- Holds a garden projector in the soil. The user pushes it in by leaning on the projector.
- Datum: the top face, z = 0, with the spike's axis vertical.
- A flat steel yoke strip, 15 mm wide, lies across the top face and is turned by hand to aim. One M5 screw on the axis clamps it; its end reaches 7.1 mm below the face. The strip is flat to 29 mm either side of the axis, then bends upward.
- Loads: 200 N down on the projector's pivot, 66 mm above the face; 100 N from any side, up to its rim, which stands 181 mm above the face when it points up.
- It must stop at a set depth and resist being pulled out.
- Wet soil, frost and sun. 100,000 a year.

The spike has to be stiff, tough and cheap, so I mould it in 30% glass-filled PA6. A solid stake would sink and cool slowly; four ribs about 3 mm thick give the same grip with even walls. They thin toward their edges for draft, and one pair lies in the parting plane.

The worst bending is sideways. Just below the boss, 206 mm under the rim, 100 N gives 20,600 N·mm on about 490 mm³, or 42 MPa. The narrower ribs below need the soil's support.

The point widens to a 26 mm barb, then steps in by 5 mm a side, so it enters easily and resists lifting. From there the ribs widen again to 34 mm under the flange. The 44 mm flange stops the spike at the surface and gives the yoke a broad seat.

The aiming screw is loosened often, so it runs in a brass heat-set insert in a 6.4 mm hole. The 15 mm boss is cored on below it to keep its wall near 4.5 mm.

The model, in CadQuery:

```python
"""Spike. Here z = 0 is the point, and the brief's datum, the top face, is at z = 228."""

import cadquery as cq

SPIKE_L = 228
DISC_D, DISC_T = 44, 3
RIB_T, RIB_TOP_R, RIB_NECK_R, BARB_R, BARB_Z = 3.4, 17, 8, 13, 66
SPIKE_BOSS_D, SPIKE_BOSS_L = 15, 24
INSERTS = {2: (3.6, 3.2, 4, 5), 5: (7.1, 6.4, 8, 10)}
INSERT_HOLE = INSERTS[5][1]
INSERT_HOLE_L = INSERTS[5][3]

under = SPIKE_L - DISC_T

# four ribs, thinner toward their edges
rib = (
    cq.Workplane("XY")
    .polyline([(0, RIB_T / 2), (-20, RIB_T / 2 - 0.35), (-20, 0.35 - RIB_T / 2), (0, -RIB_T / 2),
               (20, 0.35 - RIB_T / 2), (20, RIB_T / 2 - 0.35)])
    .close()
    .extrude(under)
)
ribs = (
    rib.union(rib.rotate((0, 0, 0), (0, 0, 1), 90))
    .edges(cq.selectors.BoxSelector((-2, -2, 0), (2, 2, under)))
    .fillet(1)
)

# point, barb and taper
taper = (
    cq.Workplane("XZ")
    .polyline([(0, 0), (1, 0), (3, 6), (BARB_R, BARB_Z), (RIB_NECK_R, BARB_Z + 1), (RIB_TOP_R, under), (0, under)])
    .close()
    .revolve(360, (0, 0, 0), (0, 1, 0))
)

# boss and flange
boss = SPIKE_BOSS_D / 2
side = (
    cq.Sketch()
    .polygon([(0, SPIKE_L - SPIKE_BOSS_L - 1), (boss, SPIKE_L - SPIKE_BOSS_L), (boss, under - 0.6),
              (DISC_D / 2, under), (DISC_D / 2, SPIKE_L), (0, SPIKE_L), (0, SPIKE_L - SPIKE_BOSS_L - 1)])
    .vertices("not <X")
    .fillet(0.8)
    .reset()
)
flange = cq.Workplane("XZ").placeSketch(side).revolve(360, (0, 0, 0), (0, 1, 0))

bore_l = SPIKE_BOSS_L - 2.5
bore = cq.Solid.makeCone(INSERT_HOLE / 2 - 0.4, INSERT_HOLE / 2 - 0.1, bore_l, pnt=cq.Vector(0, 0, SPIKE_L - bore_l))

spike = (
    ribs.intersect(taper)
    .union(flange)
    .cut(cq.Workplane("XY", origin=(0, 0, SPIKE_L)).circle(INSERT_HOLE / 2).extrude(-INSERT_HOLE_L))
    .cut(cq.Workplane(obj=bore))
)

result = spike
```
